Two electronics boxes have to hang behind the mast of a rover, and one carrier for them is needed a year. The mast has two 25 mm square uprights, 161 mm apart between centres, with M4 threads in their rear faces; take the lower pair as the datum, with the upper pair 205 mm above it. A camera-head controller, 150 wide, 84 high and 260 g, has two M4 threads in its back, 7 mm left and 37 right of the mast's middle, at 102 above the datum. A video splitter, 76 wide, 66 high and 130 g, has two more at 6 and 50 right, 16 above the datum. The rover drives slowly over rocks outdoors, so expect shaking but no other load.

The boxes weigh 390 g together and sit flat on one plane, so a flat sheet does: 2 mm 5052, laser cut, with no folds.

It is 186 wide, flush with the outer faces of the uprights, and 245 high, which leaves 20 mm beyond each row of mast screws. The splitter's lower edge is 17 below the datum, so the sheet backs it fully.

All eight holes are 4.5 for M4. The four for the boxes are screwed from the front, because the threads are in the boxes' backs. Those heads lie between the uprights, whose inner faces are 68 from the middle, so they touch nothing. It also means that the boxes go on at the bench, and the loaded plate is then screwed to the mast from behind.

The part in CadQuery (millimetres):

```python
"""Mast plate. From the rover's middle axle x runs to the rear, y to the right and z up; the datum, the lower pair of mast screws, is at z = 860."""

import cadquery as cq

CLEAR = {2.5: 2.9, 3: 3.4, 4: 4.5, 5: 5.5, 6: 6.6, 8: 9, 10: 11, 12: 13.5}  # ISO 273, medium


def pm(v, about=0):
    return (about - v, about + v)


YOKE = (90, 146)
WEB_T = 15
WEB_Y = (YOKE[1] + WEB_T) / 2
SHEET_T = 2
POST = 25
MAST_X = 157.5
MAST_PLATE_Z = (840, 1085)
MAST_PLATE_SCREWS_Z = (860, 1065)
MAST_BACK = MAST_X + POST / 2
MAST_BOXES = {"Head controller": ((38, 150, 84), 15, 962), "Video splitter": ((34, 76, 66), 28, 876)}  # size, y, z
MAST_PLATE_SCREWS = [(y, z) for y in pm(WEB_Y) for z in MAST_PLATE_SCREWS_Z]


def mast_box_screws(name):
    size, y, z = MAST_BOXES[name]
    return [(at, z) for at in pm(22, y)]


plate = (
    cq.Workplane("YZ", origin=(MAST_BACK, 0, 0))
    .moveTo(0, sum(MAST_PLATE_Z) / 2)
    .rect(2 * WEB_Y + POST, MAST_PLATE_Z[1] - MAST_PLATE_Z[0])
    .extrude(SHEET_T)
    .pushPoints(MAST_PLATE_SCREWS + [at for name in MAST_BOXES for at in mast_box_screws(name)])
    .circle(CLEAR[4] / 2)
    .cutThruAll()
)

result = plate
```
